Motor leads meet the router's plug in this box, on the flat top of a spindle motor. Positions are from the centre of its screw pattern.

- Housing: four M4 threads in a 50.4 mm square. The leads rise through a 14 mm hole, 5 mm toward the fan end.
- Room: 77 mm wide, 52 mm high.
- Gasket under the box: 62 mm square, 1.2 mm thick, notched at the corners, to be squeezed to 1 mm.
- M23 socket facing the fan end: 30 mm square flange, 20 mm hole, four M3 screws in a 24 mm square. With the sleeves on its solder cups it reaches 15 mm inside.
- The socket is soldered outside the box, so 75 mm of 4.6 mm sleeved cable must loop inside afterwards.
- Metal that can be touched is earthed through a lead with an M4 ring lug.
- 220 V, 6 A; fine dust and splashes, IP54.
- 4,000 a year.

The box has to stay tight and hold a socket that gets pulled and pushed. Die-cast A380 gives walls, bosses and ribs in one piece and takes the socket's threads directly. It is 63 mm square and 34 mm high, with 2.5 mm walls, which leaves room for the cable's loop.

Four corner feet, 1 mm high, stop the box on the housing. The gasket is then squeezed by 0.2/1.2 = 17%, however hard the screws are tightened. These screws pass through corner bosses outside the seal, so water along them stays out.

Behind the socket's screws, two ribs make the wall 9 mm deep. The M3 holes are drilled 6.5 mm deep and stay blind. A boss under the top takes the earth lug's M4 screw, on metal left bare of powder coat.

The sides lean 1.2° outside and 1.7° inside to leave the die. Socket and earth holes are drilled afterwards in a jig, so the die needs no slide for the socket. The socket's are drilled square to the leaning face, so its flange lies flat.

The part in CadQuery (millimetres):

```python
"""Terminal box."""

from math import radians, sqrt, tan
import cadquery as cq

PITCH = {3: 0.5, 4: 0.7, 5: 0.8, 6: 1}  # ISO metric coarse
CLEAR = {3: 3.4, 4: 4.5, 5: 5.5}  # clearance holes
EARTH_DEPTH = 8
BOX_W = 63
BOX_H = 34
BOX_EDGE = 1.5
BOX_DRAFT = 1.2
BOX_SCREWS, BOX_SINK = [(x, y) for x in (-25.2, 25.2) for y in (-25.2, 25.2)], (7.6, 5)
BOX_WALL, BOX_BOSS, CORE_DRAFT = 2.5, 11, 1.7
BOX_RIB, PLUG_DEPTH = (6, 9), 5.5  # two ribs keep the holes of the socket's screws blind
BOND_AT, BOND_D = (0, 15, 21.5), 8  # the box's own earth boss, under its top
GASKET_W = 62
GASKET_SET = 1
FOOT = 7.8
PLUG_HEIGHT = 17.3
PLUG_SCREWS = [(x, y) for x in (-12, 12) for y in (-12, 12)]
PLUG_HOLE = 20
PLUG_FACE = cq.Plane(
    (0, -BOX_W / 2 + PLUG_HEIGHT * tan(radians(BOX_DRAFT)), PLUG_HEIGHT),
    (1, 0, 0),
    (0, -1, tan(radians(BOX_DRAFT))),
)
BOND_FACE = cq.Plane(BOND_AT, (1, 0, 0), (0, 0, -1))


def tapped(body, face, places, d, depth):
    """Blind metric holes, drilled two pitches past the thread."""
    for width, deep in ((d, depth), (d - PITCH[d], depth + 2 * PITCH[d])):
        body = body.copyWorkplane(cq.Workplane(face)).pushPoints(places).hole(width, deep)
    return body


def chamfered(width, height, edge):
    return cq.Sketch().rect(width, height).vertices().chamfer(edge)


def cored_holes(places, depth, taper):
    """Clearance holes for M4 that widen from the screws' seats toward z = 0."""
    return (
        cq.Workplane("XY")
        .pushPoints(places)
        .circle(CLEAR[4] / 2 + depth * tan(radians(taper)))
        .extrude(depth, taper=taper)
    )


def box_opening(z):
    """The room between the box's walls, corner bosses and ribs, at height z."""
    inset = z * tan(radians(CORE_DRAFT))
    wall = BOX_W / 2 - BOX_WALL - inset
    boss = BOX_W / 2 - BOX_BOSS - inset
    rib = max(x for x, y in PLUG_SCREWS)
    rib_in, rib_out = rib - BOX_RIB[0] / 2 - inset, rib + BOX_RIB[0] / 2 + inset
    rib_end = -BOX_W / 2 + BOX_RIB[1] + inset
    half = [
        (rib_in, -wall), (rib_in, rib_end), (rib_out, rib_end), (rib_out, -wall),
        (boss, -wall), (boss, -boss), (wall, -boss),
        (wall, boss), (boss, boss), (boss, wall),
    ]
    corners = [cq.Vector(x, y) for x, y in half + [(-x, y) for x, y in reversed(half)]]

    room = cq.Workplane("XY", origin=(0, 0, z))
    for i, corner in enumerate(corners):
        u = (corner - corners[i - 1]).normalized()
        v = (corners(i + 1) if callable(corners) else corners[(i + 1) % len(corners)]) - corner
        v = v.normalized()
        # the draft sharpens the room's own corners and rounds those of bosses and ribs
        r = 2 - inset if u.cross(v).z > 0 else 2 + inset
        start, end = corner - u * r, corner + v * r
        middle = start + v * r + (u - v) * (r / sqrt(2))
        room = room.moveTo(start.x, start.y) if i == 0 else room.lineTo(start.x, start.y)
        room = room.threePointArc((middle.x, middle.y), (end.x, end.y))
    return room.close().val()


def box_outside():
    box = (
        cq.Workplane("XY")
        .placeSketch(chamfered(BOX_W, BOX_W, BOX_EDGE))
        .extrude(BOX_H, taper=BOX_DRAFT)
        .faces(">Z").edges().fillet(0.6)
    )
    feet = (
        cq.Workplane("XY")
        .rarray(GASKET_W, GASKET_W, 2, 2)
        .rect(2 * FOOT, 2 * FOOT)
        .extrude(-GASKET_SET)
        .intersect(
            cq.Workplane("XY")
            .placeSketch(chamfered(GASKET_W, GASKET_W, BOX_EDGE))
            .extrude(-GASKET_SET)
        )
    )
    sinks = (
        cq.Workplane("XY", origin=(0, 0, BOX_H - BOX_SINK[1]))
        .pushPoints(BOX_SCREWS)
        .circle(BOX_SINK[0] / 2 - 0.1)
        .extrude(BOX_SINK[1], taper=-4)
    )
    return box.union(feet).cut(sinks)


def box_inside():
    bond = (
        cq.Workplane("XY", origin=BOND_AT)
        .circle(BOND_D / 2)
        .extrude(BOX_H - BOND_AT[2], taper=-3)
    )
    room = cq.Solid.makeLoft([box_opening(0), box_opening(BOX_H - BOX_WALL)], True)
    return cq.Workplane(obj=room).cut(bond).faces(">Z").edges().fillet(0.9)


pins = cored_holes(BOX_SCREWS, BOX_H - BOX_SINK[1] + GASKET_SET, CORE_DRAFT)

box = box_outside().cut(box_inside()).cut(pins.translate((0, 0, -GASKET_SET)))
box = (
    box.copyWorkplane(cq.Workplane(PLUG_FACE))
    .pushPoints([(0, 0)])
    .hole(PLUG_HOLE, BOX_RIB[1] + 1)
)
box = tapped(box, PLUG_FACE, PLUG_SCREWS, 3, PLUG_DEPTH)
box = tapped(box, BOND_FACE, [(0, 0)], 4, EARTH_DEPTH)

result = box
```
